- A cross member that carries a helicopter's engine on rubber. Two per aircraft, one above the other; six a year, all alike.
- Datum: the member's centre; x across, y forward, z up.
- It spans two side plates with inner faces at x ±130. M6 screws come through each plate at z ±18.
- Engine mounts at x ±92: two rubbers, 40 mm across and 12 mm thick when free, grip the member from front and back. A 33 mm sleeve sets their outer faces and must squeeze each by 1.5 mm. The sleeve is steel, 12 mm across; round it, each rubber has a neck 20 mm across that sits inside the member.
- M10 screw heads, 16 mm across, stand close behind it at x ±45 and move with the engine.
- Belt pull: 3 kN backward, shared by the two mounts.
- Once only: the rescue parachute's line, looped round the upper member at x -22, pulls 5 kN forward and 6 kN up.
- Room: 70 mm high.

The mounts set the thickness: 33 - 2 x (12 - 1.5) = 12 mm. What remains to choose is height and alloy.

The parachute decides both. With a height of 56 mm, the weakest section is at the 26 mm hole at x -45. The forward pull bends it with 250 Nm on 720 mm³, which is 347 MPa, and the upward pull adds 53 MPa. At 400 MPa a 6061 plate would yield; 7075-T6, at about 500 MPa, holds. The belt's 3 kN gives only 79 MPa there.

Sharp long edges could cut the parachute's line when it snaps tight. So all four are rounded to a 5 mm radius and polished from x -26 to 26; the stress there stays near 320 MPa, below that at the hole. The cutter runs out in a curve by x ±35, so no sharp step is left, and the weakest section at x -45 loses nothing.

The bearer is milled from plate, 260 mm long to fill the space between the side plates. Two M6 threads are tapped into each end, so the screws come from outside and no brackets are needed.

The mount holes are 20 mm, a fit for the rubbers' necks, which keep the steel sleeve 4 mm clear of the bearer. The 26 mm holes leave 5 mm all round the screw heads, so the engine can shake without touching metal.

The model, in CadQuery:

```python
"""Engine bearer, drawn flat about its centre: x is across, y down and z forward."""

import cadquery as cq

SIDES = (1, -1)
PITCH = {6: 1}
FRAME_X = 130
ENGINE_BOLTS = (-45, 45)
MOUNT_X = 92
BEARER_T = 12
BEARER_H = 56
BEARER_SCREWS = (-18, 18)
LINE_EDGE = (26, 5)  # for the parachute's line: how far from the centre the long edges are rounded and polished, and their radius


def edge_threads(body, ys, size=6, depth=15):
    """Blind threads, with the tap drill's hole running on under them."""
    for s in SIDES:
        end = cq.Workplane(cq.Plane(origin=(s * FRAME_X, 0, 0), xDir=(0, 1, 0), normal=(s, 0, 0)))
        body = (
            body.copyWorkplane(end)
            .pushPoints([(y, 0) for y in ys])
            .cboreHole(size - PITCH[size], size, depth, depth + 3 * PITCH[size])
        )
    return body


def round_long_edges(body, reach, radius):
    """Rounds the four long edges on either side of the centre; the cutter's run-outs are left off."""
    core = cq.Workplane("XY").box(2 * reach, BEARER_H, BEARER_T).edges("|X").fillet(radius)
    waste = cq.Workplane("XY").box(2 * reach, 2 * BEARER_H, 2 * BEARER_T).cut(core)
    return body.cut(waste)


bearer = cq.Workplane("XY").box(2 * FRAME_X, BEARER_H, BEARER_T).edges("|Z").fillet(2)
bearer = round_long_edges(bearer, *LINE_EDGE)
bearer = (
    bearer.faces(">Z")
    .workplane(origin=(0, 0, 0))
    .pushPoints([(s * MOUNT_X, 0) for s in SIDES])
    .hole(20)
    .pushPoints([(x, 0) for x in ENGINE_BOLTS])
    .hole(26)
)
bearer = edge_threads(bearer, BEARER_SCREWS)

result = bearer
```
